The lid of a pool cleaner is kept shut by this part, which a finger opens by lifting its front edge through 12°. All sizes are from its pivot axis: 3 mm pins, with ridges of 3.2 mm on their inner half, sit in 3.25 mm holes of two ears whose inner faces are 88.8 mm apart; the deck's fixed catch bar, 101 mm long, has its underside 18 mm below and its front face 2.5 mm ahead; and a 7 mm coil spring, 12 mm ahead, presses down with 4 N on a seat 8 mm below the axis, rising 0.9 N per mm. Two ribs of the lid, 9 mm behind the axis, end 8 mm below it and stop the part at rest. The part also fills a gap in the deck from 17.5 to 40 mm ahead, 93 mm wide narrowing to 84.6 and open in front to a handle pocket, from which the finger reaches in, and continues the deck's surface there from 6 down to 1 mm above the axis, in sun and pool water, at 50,000 a year.

A single acetal lever does it: tough, slippery on the catch and springy enough for tight pin holes. How its surface stands the sun is still to be tested. The front is a hollow paddle about 21 mm long and 83 to 91 mm wide, topped to the deck's curve.

Behind it a 2.5 mm web carries the spring, two cheeks for the pins and two hooks 7 mm wide. The pins are pressed into 2.95 mm holes and turn in the ears.

The hooks reach 2 mm under the bar with 0.5 mm of play. At 12° their tips move 18.5 × sin 12° = 3.8 mm, so they clear it. The finger works on a 40 mm lever against the spring's 12 mm, so opening starts at 4 × 12/40 = 1.2 N.

Windows in the web above the hooks let the mould form their catching faces without slides. Only the pivot holes need two.

The part in CadQuery (millimetres):

```python
"""Latch, drawn in its place on the pool cleaner: x runs rearward, y to the right and z up.
The pivot axis, from which the brief measures, lies along y at x = 84, z = 226.5 (PIVOT_AT)."""

import cadquery as cq
from math import radians, tan

WALL = 2.5
LEAST_DRAFT, SHUT_OFF = 0.6, 4  # the last where one half of a mould shuts on the other
COVE = 1.25
PIN_D = 3
PIN_PRESS = 0.05
CROWN_ROWS = [(-40, 203, 8), (75, 234, 14), (190, 245, 17), (305, 236, 17)]  # x, height in the middle, fall at y = 130
DECK_X = 87  # joint between deck and lid
TONGUE = [(30, 39.5), (DECK_X, 50)]  # edge of the gap for latch and lid
LATCH_X, TONGUE_X = 44, 66.5
PIVOT_AT = (84, 226.5)
WEB_Z = 216
CATCH_X = 81.5
CATCH_Z = 208.5
CATCH_PLAY = 0.5
DUCT_Y = 44


def level(z, x=0, y=0):
    return cq.Workplane("XY", origin=(x, y, z))


def flank(y):
    """The plane so far to the right of the middle, with x rearward and its own y upward."""
    return cq.Workplane("XZ", origin=(0, y, 0))


def slope(angle):
    return tan(radians(angle))


def through(rows, at):
    """The values of a table at that place, on the one smooth curve through its rows."""
    values = [0] * (len(rows[0]) - 1)
    for row in rows:
        share = 1
        for other in rows:
            share *= 1 if other is row else (at - other[0]) / (row[0] - other[0])
        values = [v + share * r for v, r in zip(values, row[1:])]
    return values


def crown(x, y):
    top, fall = through(CROWN_ROWS, x)
    return top - fall * (y / 130) ** 2


def under_crown(depth=0):
    """The crown is one patch, cubic along the robot and parabolic across it."""
    points = [
        [cq.Vector(x, y, crown(x, y) - depth) for y in range(-70, 71, 10)]
        for x in range(10, 101, 10)
    ]
    patch = cq.Face.makeSplineApprox(points, tol=1e-3, minDeg=3, maxDeg=3)
    return cq.Workplane(obj=cq.Solid.extrudeLinear(patch, cq.Vector(0, 0, -190)))


LATCH_REAR, BARB_Y, CHEEK_Y = TONGUE_X - 1.2, 32.5, (DUCT_Y - 5.8, DUCT_Y - 0.3)
LATCH_WEB_Y, HOOK_W = CHEEK_Y[1] + 0.2, 7


def finger_room():
    room = level(WEB_Z, LATCH_REAR - 22.6).rect(40, 120).extrude(30, taper=SHUT_OFF)
    return room.intersect(under_crown(6))


def hook_taper(side):
    # narrows downward from the web
    return (
        cq.Workplane("YX", origin=(CATCH_X - 3, side * BARB_Y, WEB_Z))
        .rect(HOOK_W, 12)
        .extrude(14, taper=SHUT_OFF)
    )


def latch_body(inset=0):
    (x0, y0), (x1, y1) = TONGUE
    half = [(x, y0 - 0.6 + (y1 - y0) * (x - x0) / (x1 - x0)) for x in (LATCH_X, LATCH_REAR)]
    plan = level(WEB_Z).polyline([(x, -y) for x, y in half] + half[::-1]).close()
    if inset:
        plan = plan.offset2D(-inset)
    return plan.extrude(30, taper=LEAST_DRAFT)


(px, pz), web = PIVOT_AT, WEB_Z + WALL


def back(z):
    return LATCH_REAR - (z - WEB_Z) * slope(LEAST_DRAFT)


hook = [
    (CATCH_X - 3.4, WEB_Z),
    (CATCH_X - 3.25, CATCH_Z - 5.3),
    (CATCH_X - 0.8, CATCH_Z - 5.3),
    (CATCH_X + 2, CATCH_Z - CATCH_PLAY - 0.8),
    (CATCH_X + 2, CATCH_Z - CATCH_PLAY),
    (CATCH_X - 0.4, CATCH_Z - CATCH_PLAY),
    (CATCH_X - 0.5, WEB_Z),
]
cheek = [(px - 7, WEB_Z + 1), (px + 7, WEB_Z + 1), (px + 3.5, pz + 3.5), (px - 3.5, pz + 3.5)]

hollow = latch_body(2.3).intersect(under_crown(WALL)).edges("not <Z").fillet(COVE)

latch = (
    latch_body()
    .intersect(under_crown())
    .faces(">Z")
    .edges("<X")
    .fillet(2.2)
    .cut(hollow)
    .cut(finger_room())
)

# web, cheeks and hooks
latch = latch.union(
    level(WEB_Z, (LATCH_REAR - 1 + px + 12) / 2)
    .rect(px + 13 - LATCH_REAR, 2 * LATCH_WEB_Y)
    .extrude(WALL)
)
cove = (
    flank(LATCH_WEB_Y)
    .polyline([
        (LATCH_REAR - 1, web - 1),
        (LATCH_REAR + 2, web - 1),
        (LATCH_REAR + 2, web),
        (back(web), web),
        (back(web + 2), web + 2),
        (LATCH_REAR - 1, web + 2),
    ])
    .close()
    .extrude(2 * LATCH_WEB_Y)
    .edges(cq.selectors.NearestToPointSelector((back(web), 0, web)))
    .fillet(COVE)
)
latch = latch.union(cove)

cheeks = flank(50).polyline(cheek).close().extrude(100).edges("|Y and >Z").fillet(3)
hooks = flank(50).polyline(hook).close().extrude(100)
for s in (1, -1):
    cheek_taper = (
        level(web, px, s * sum(CHEEK_Y) / 2)
        .rect(20, CHEEK_Y[1] - CHEEK_Y[0])
        .extrude(15, taper=LEAST_DRAFT)
    )
    slot = level(WEB_Z - 1, CATCH_X + 1.25, s * BARB_Y).rect(3.5, HOOK_W).extrude(WALL + 1)
    latch = (
        latch.union(cheeks.intersect(cheek_taper))
        .cut(slot)
        .union(hooks.intersect(hook_taper(s)))
    )

latch = latch.cut(flank(50).moveTo(px, pz).circle((PIN_D - PIN_PRESS) / 2).extrude(100))

result = latch
```
